This lid closes a robot's clean water tank and hangs it under the deck. Datum: robot's centre, floor.

The ABS tank's 2 mm rim, z 83.6, follows (-18,74), (-18,146), (-34,162), (-118,162), (-118,79.5), (-96,79.5), (-96,17), (-56.5,17), (-56.5,74), trimmed to radius 158.4, corners 4. The deck's underside is at z 85.6; its opening is 0.4 larger than the tank, and it has screw pilots at (-76,12.5), (-122.5,84) and (-21.5,156). The robot's cover starts at z 93.6. Use the height for water.

A rubber plug at (-55,112) grips a 16 mm hole in a 2 mm edge. Its head is 22 wide and 1.6 thick, with a tab reaching 17 mm towards +x for a fingertip. A level sensor glued on at x -96 reads through 6 mm. Full, the tank weighs 0.3 kg; allow 10 g. 30,000 a year.

Water can stand above the tank's rim if the lid is a shallow box, so it rises 9.6 mm from the rim to z 93.2, just under the cover. It is ABS, like the tank, so the two weld. Walls are 3 mm, thin enough for the sensor, and the roof is 2 mm. A lip 0.9 mm thick dips 1.2 mm inside the tank's wall and centres the lid for welding.

Three ears, 2 mm thick, lie flat against the deck's underside and take screws from below. At 10 g the tank pulls 30 N, and the rear ear, nearest to most of the water, takes about half. Its screw stands about 4.5 mm off the wall and the ear is 5.6 mm wide, which gives 18 MPa.

The plug's seat is sunk 1.8 mm, so its head ends at z 93.0 and clears the cover. Under the tab the seat drops to 5 mm below the roof, room for a fingertip. The edge round the 16 mm hole is 2 mm thick for the plug's bead.

The model, in CadQuery:

```python
"""Clean tank lid."""

import math
import cadquery as cq

THIN = 2
DRAFT = 0.6
THIN_CORNER = 0.8
SMALL = dict(d=2.2, head=4.2, head_h=1.8, boss=4.8, pilot=1.7, clear=2.5)  # ST2.2 thread former
TANK_WELD = 83.6
TANK_TOP = 93.2
TANK_R = 158.4
CLEAN_TANK = [(-18, 74), (-18, 146), (-34, 162), (-118, 162), (-118, 79.5), (-80, 79.5), (-74.5, 74)]  # 240 mL with its wing
CLEAN_WING = [(-96, 79.5), (-96, 17), (-56.5, 17), (-56.5, 74)]
CLEAN_EARS = [(-76, 12.5), (-122.5, 84), (-21.5, 156)]
CLEAN_PLUG = (-55, 112)
PLUG_D = 16
PLUG_TAB = 13


def polar(r, angle, centre=(0, 0)):
    return centre[0] + r * math.cos(math.radians(angle)), centre[1] + r * math.sin(math.radians(angle))


def level(z):
    return cq.Workplane("XY", origin=(0, 0, z))


def belt(z, start, end):
    """The outline of a belt round two circles (x, y, r), at height z."""
    (x0, y0, r0), (x1, y1, r1) = start, end
    way = math.degrees(math.atan2(y1 - y0, x1 - x0))
    spread = math.degrees(math.acos((r0 - r1) / math.hypot(x1 - x0, y1 - y0)))
    return (
        level(z)
        .moveTo(*polar(r0, way + spread, (x0, y0)))
        .threePointArc(polar(r0, way + 180, (x0, y0)), polar(r0, way - spread, (x0, y0)))
        .lineTo(*polar(r1, way - spread, (x1, y1)))
        .threePointArc(polar(r1, way, (x1, y1)), polar(r1, way + spread, (x1, y1)))
        .close()
    )


def clean_tank_outline():
    return (
        cq.Workplane("XY")
        .polyline(CLEAN_TANK[:-2] + CLEAN_WING)
        .close()
        .extrude(-1)
        .intersect(cq.Workplane("XY").circle(TANK_R).extrude(-1))
        .edges("|Z")
        .fillet(4)
        .faces(">Z")
        .wires()
        .val()
    )


def grown(shape, by, z):
    """The outline grown by an amount, at height z, ready to extrude."""
    wire = shape.offset2D(by, "intersection")[0] if by else shape
    return level(z).add(wire.translate(cq.Vector(0, 0, z))).toPending()


weld, top, shape, (x, y) = TANK_WELD, TANK_TOP, clean_tank_outline(), CLEAN_PLUG
dip = (x + PLUG_TAB + 6, y)

lid = grown(shape, 0, weld).extrude(top - weld, taper=DRAFT)
for ear in CLEAN_EARS:
    lid = lid.union(belt(weld, (*ear, 2.8), (x, y, 2.8)).extrude(THIN, taper=DRAFT))

cavity = (
    grown(shape, -3, weld)
    .extrude(top - THIN - weld, taper=DRAFT)
    .faces(">Z")
    .edges()
    .fillet(THIN_CORNER)
)
lid = lid.cut(cavity)

rib = grown(shape, -THIN - 0.1, weld).extrude(-1.2).cut(grown(shape, -3, weld).extrude(-1.2))
lid = lid.union(rib)

# the plug's seat, with a dip for a fingertip under its tab
seat_r, dip_r = PLUG_D / 2 + 3.5, 7.5
lid = (
    lid
    .union(belt(top - THIN, (x, y, seat_r + 1.5), (*dip, dip_r + 1.5)).extrude(THIN - 3.8, taper=DRAFT))
    .union(level(top - 3.8).center(*dip).circle(16 / 2).extrude(-3, taper=DRAFT))
    .cut(belt(top, (x, y, seat_r), (*dip, dip_r)).extrude(-1.8, taper=DRAFT))
    .cut(level(top - 1.8).center(*dip).circle(13 / 2).extrude(-3.2, taper=DRAFT))
    .cut(level(top - 1.8).center(x, y).circle(PLUG_D / 2).extrude(-2))
    .cut(level(weld).pushPoints(CLEAN_EARS).circle(SMALL["clear"] / 2).extrude(THIN))
)

result = lid
```
